This trim ring holds the window in front of a toy drone's camera and frames the lens.

- Datum: floor of the pocket in the camera barrel, on the lens axis; heights run forward.
- Pocket: 9.78 mm across, 1.8 mm deep.
- Camera: its front is 0.3 mm behind the datum. It needs a clear opening of at least 3.5 mm there, wider further forward.
- Window: 7.3 mm across, 1.0 mm thick at the rim, its back at 1.0 mm height.
- Stray light must not reflect into the lens.
- The maker assembles by hand and moulds one plastic per shot.
- 100,000 a year.

Black ABS keeps reflections down, and since the maker moulds one plastic per shot, the ring is a piece of its own. It is injection moulded and glued into the barrel.

The outside is 9.6 mm, which leaves about 0.1 mm all round for glue. It is 2.1 mm thick, so its chamfered rim stands 0.3 mm proud of the barrel.

The opening is 4 mm at the back and widens to 5.2 mm at the window, following the lens's view. At 1.0 mm height a ledge about 1 mm wide carries the window in a seat of 7.46 mm. The seat's mouth flares, so the window finds its way in by hand. Every section is a plain turned shape without undercuts, so the mould opens along the axis.

The part in build123d (millimetres):

```python
"""Lens bezel. Its back is at z = 0, and it looks along +z."""

from build123d import *

BEZEL_D = 9.6
BEZEL_T = 1.8
GLASS_Z = 1.0
GLASS_D = 7.3


def turned(profile, axis=Axis.Z):
    """The solid of a profile of (radius, height) points about z, or of (radius, y) points about y."""
    corners = [(r, 0, h) if axis == Axis.Z else (r, h, 0) for r, h in profile]
    return Solid.revolve(Face(Wire.make_polygon(corners)), 360, axis)


with BuildPart() as part:
    add(turned([(2, 0), (BEZEL_D / 2 - 0.2, 0), (BEZEL_D / 2, 0.2), (BEZEL_D / 2, BEZEL_T + 0.1), (BEZEL_D / 2 - 0.2, BEZEL_T + 0.3), (GLASS_D / 2 + 0.3, BEZEL_T + 0.3),
                (GLASS_D / 2 + 0.08, BEZEL_T + 0.1), (GLASS_D / 2 + 0.08, GLASS_Z), (2.6, GLASS_Z), (2, 0.5)]))

result = part.part
```
